Design the receiver that clamps a standard prosthetic pyramid to a flat four-hole face. Each leg has one under the socket and one above the foot, so we need 3,000 a year.

Heights are from the crown of the pyramid's dome, on the pyramid's own axis:

- Dome: 24 mm radius, 37 mm across.
- Pyramid: 17 mm across flats at its top, 9.5 mm up, with its corners turned down to 20 mm across. Its four faces are undercut 14°.
- Four M8 × 14 set screws must meet those faces squarely, 4.6 mm up.
- The pyramid tilts 7° about each axis, round the dome's centre.
- The mating face is at 19 mm, with M6 threads on a 36 mm square. Countersunk screws enter from the pyramid's side.

Worst load is 1,226 N with a bending moment of 147 N m, repeated at every step, in rain and sweat.

The moment puts about 147,000 / 36 / 2 = 2 kN on each of two M6 screws, and the set-screw threads are loaded at every step. I choose 420 stainless, tempered to 32 HRC.

Four lugs on a round body would waste much bar, so the blank is investment cast. Only the seat, chamber, face, holes and threads are machined.

- The plate is 7 mm thick, which leaves 3.6 mm under the countersinks. Lugs of 7.25 mm radius surround the screws, and the metal between them is left out.
- The body is 37 mm across, which gives each M8 thread nearly 6 mm of wall.
- The threads lean 14°, so tightening draws the receiver down onto the dome.
- It bears on a ring from 23 to 30 mm across. Above that, the chamber widens to 27.4 mm so that the pyramid can tilt. At 7° about one axis the pyramid's corners clear the wall by only 0.1 mm, so the chamber is turned together with the seat. Tilted about both axes at once, they touch it at about 4.5° each, so the full 7° can't be set both ways together.

CAD program (build123d, mm):

```python
"""Four-hole receiver."""

import math
from build123d import *

COUPLING_Z = 234  # above the floor: crown of the dome on the quick-change coupling, which stands on the foot's receiver
COUPLING_H = 31  # the coupling's build height, from that crown down to its four-hole face
ANKLE_Z = 184  # above the floor: crown of the foot's dome
SIDES = (-1, 1)
DOME_R = 24
PYRAMID_FLATS = 17
PYRAMID_TOP = 9.5
PYRAMID_LEAN = 14
SET_D, SET_L, SET_Z = 8, 14, 4.6  # set screws, and where their tips bear
MOUTH_D, SEAT_D, THROAT_D, THROAT_Z, CHAMBER_D, CHAMBER_Z = 33, 30, 23, -1, 27.4, 8
HOLE_SQUARE = 36
PLATE_TOP, PLATE_T, PLATE_D, PLATE_LUG_R, PLATE_BODY_D = COUPLING_Z - COUPLING_H - ANKLE_Z, 7, 45, 7.25, 37


def tan(degrees):
    return math.tan(math.radians(degrees))


def dome_z(d):
    """Height of the dome at a diameter, from its crown."""
    return math.sqrt(DOME_R**2 - d * d / 4) - DOME_R


SET_PLACES = [Rot(0, 0, a) * Pos(PYRAMID_FLATS / 2 - (PYRAMID_TOP - SET_Z) * tan(PYRAMID_LEAN), 0, SET_Z) * Rot(0, 90 + PYRAMID_LEAN, 0) * Pos(0, 0, SET_L) for a in range(0, 360, 90)]
FOUR_HOLES = [(x * HOLE_SQUARE / 2, y * HOLE_SQUARE / 2) for x in SIDES for y in SIDES]
UP = Rot(0, 0, 0)
DOWN = Rot(180, 0, 0)
CUT = Mode.SUBTRACT


def barrel(d, z0, z1, at=UP, mode=Mode.ADD):
    """A cylinder from z0 to z1 along the z of a place."""
    with Locations(at * Pos(0, 0, (z0 + z1) / 2)):
        Cylinder(d / 2, abs(z1 - z0), mode=mode)


def taper(d0, d1, z0, z1, at=UP, mode=Mode.ADD):
    """A cone from d0 at z0 up to d1 at z1."""
    with Locations(at * Pos(0, 0, (z0 + z1) / 2)):
        Cone(d0 / 2, d1 / 2, z1 - z0, mode=mode)


def drilled(at, d, depth, point=140, lead=0.0):
    """A hole into the face at a place, with the drill's point beyond its depth and a lead-in at its mouth."""
    barrel(d, -depth, 0, at, CUT)
    if point < 180:
        taper(0, d, -depth - d / 2 / tan(point / 2), -depth, at, CUT)
    if lead:
        taper(d, d + 2 * lead, -lead, 0, at, CUT)


def outline(plane, *corners):
    """A closed sketch. A corner (u, v, r) is rounded; ("arc", u, v) between two corners is a point of the arc that joins them."""
    with BuildSketch(plane) as sketch:
        with BuildLine():
            ring = [*corners, corners[0]]
            for k, here in enumerate(corners):
                if here[0] == "arc":
                    ThreePointArc(ring[k - 1][:2], here[1:], ring[k + 1][:2])
                elif ring[k + 1][0] != "arc":
                    Line(here[:2], ring[k + 1][:2])
        make_face()
        for u, v, r in (c for c in corners if len(c) == 3 and c[0] != "arc"):
            fillet(sketch.vertices().sort_by_distance((u, v, 0))[0], r)
    return sketch.sketch


def receiver(top, *outside):
    """The standard receiver: a seat for the dome, room for the pyramid to tilt, and the turned outline round them."""
    rim = dome_z(SEAT_D)
    inside = [(CHAMBER_D / 2, top), (CHAMBER_D / 2, CHAMBER_Z), (THROAT_D / 2, THROAT_Z), (THROAT_D / 2, dome_z(THROAT_D)), ("arc", 13, dome_z(26)), (SEAT_D / 2, rim)]
    revolve(outline(Plane.XZ, *inside, (MOUTH_D / 2, rim), *outside), Axis.Z)
    for place in SET_PLACES:
        barrel(SET_D, -SET_L, 0, place, CUT)


def clover_plan():
    """The four-hole plate: a disc with a lug for each screw."""
    with BuildSketch() as clover:
        Circle(PLATE_D / 2)
        for angle in (45, 135):
            SlotCenterToCenter(HOLE_SQUARE * math.sqrt(2), 2 * PLATE_LUG_R, rotation=angle)
        fillet([v for v in clover.vertices() if abs(math.hypot(v.X, v.Y) - PLATE_D / 2) < 0.01 and abs(v.Y) > 1], 5.5)
    return clover.sketch


def plate_flank():
    under = PLATE_TOP - PLATE_T
    return [(PLATE_BODY_D / 2, 3), (PLATE_BODY_D / 2, under, 0.8), (34, under), (34, PLATE_TOP)]


under = PLATE_TOP - PLATE_T
with BuildPart() as part:
    receiver(PLATE_TOP, *plate_flank())
    extrude(clover_plan(), PLATE_TOP, both=True, mode=Mode.INTERSECT)
    for x, y in FOUR_HOLES:
        drilled(Pos(x, y, under) * DOWN, 6.6, PLATE_T, lead=3.4)
        barrel(13.5, under - 1, under, Pos(x, y), CUT)

result = part.part
```
